By this the owner lifts a pool robot's dirt basket, then carries it to the bin.

Taken from the pivot axis, which runs across the basket:
- The basket's side walls are 2 mm thick, with inner faces 103 mm to each side of the middle and a 4.25 mm pivot hole in each.
- The inner face of its rear wall stands 65.9 mm behind the axis, its rim 11 mm above.
- Folded, the part must lie between the filters' upper edges, 4.5 mm below the axis, and a lip under the lid, 6 mm above.
- It turns by 180 degrees, and a hand must fit under it when it is upright.

A full basket with water still in it pulls with 50 N. Chlorinated water and wet hands are normal. Make 60,000 a year.

Only 10.5 mm of height is free when the part lies folded, so it is a flat U, 8 mm thick. It spans 205 mm between the basket's walls and reaches 64.5 mm from the pivots, 1.4 mm short of the rear wall. Upright, its bar leaves 39 mm above the rim for the fingers.

The bar does the work. It is 14 mm deep in the direction of the pull, and pocketed from both faces to an I-section with a 2.4 mm web, which also keeps the moulding free of sink marks. With 50 N in the middle of 201 mm, the moment is 2.5 N m and the stress 2,513 x 7/1,532 = 11.5 MPa. Polypropylene with 30% glass bends by about 1 mm; the unfilled grade would bend several times as far.

Knurled 4 mm pins are pressed into 3.95 mm holes in the legs and turn in the basket's walls.

The model, in CadQuery:

```python
"""Bail."""

import math
import cadquery as cq

DRAFT = 1
PIN_GRIP = 0.05
BASKET_X = 105
BASKET_Y = (124, 260)
BASKET_WALL = (3.7, 2)
BASKET_MID = sum(BASKET_Y) / 2
BAIL_PIVOT, BAIL_H, BAIL_LEG, BAIL_BAR = (BASKET_MID, 222), 8, 3.8, 14


def tan(a):
    return math.tan(math.radians(a))


def tapered(x, y0, y1, start, end, r, draft=DRAFT):
    """A rounded rectangle from -x to x and y0 to y1, extruded along z with draft: it narrows from start to end."""
    inset = abs(end - start) * tan(draft)
    middle = (y0 + y1) / 2
    foot = cq.Sketch().rect(2 * x, y1 - y0).vertices().fillet(r)
    tip = cq.Sketch().rect(2 * (x - inset), y1 - y0 - 2 * inset).vertices().fillet(r - inset)
    return (
        cq.Workplane("XY")
        .placeSketch(
            foot.moved(cq.Location((0, middle, start))),
            tip.moved(cq.Location((0, middle, end))),
        )
        .loft(ruled=True)
    )


BAIL_X = BASKET_X - BASKET_WALL[1] - 0.5

reach = BASKET_Y[1] - BAIL_PIVOT[0] - 3.5
bail = tapered(BAIL_X, -20, reach, -BAIL_H / 2, BAIL_H / 2, 7)

# the bar is an I-beam
for side in (1, -1):
    bail = bail.cut(
        tapered(BAIL_X - BAIL_LEG, reach - BAIL_BAR + 2.6, reach - 2.8, side * (BAIL_H / 2 + 1), side * 1.2, 3.2)
    )

opening = tapered(BAIL_X - BAIL_LEG, -40, reach - BAIL_BAR, BAIL_H / 2 + 1, -BAIL_H / 2 - 1, 3.2)
leg_ends = (
    cq.Workplane("YZ")
    .moveTo(0, -5)
    .lineTo(0, -BAIL_H / 2)
    .threePointArc((-BAIL_H / 2, 0), (0, BAIL_H / 2))
    .lineTo(0, 5)
    .lineTo(-30, 5)
    .lineTo(-30, -5)
    .close()
    .extrude(120, both=True)
)
pin = cq.Workplane("YZ").circle((4 - PIN_GRIP) / 2).extrude(120, both=True)

result = bail.cut(opening).cut(leg_ends).cut(pin)
```
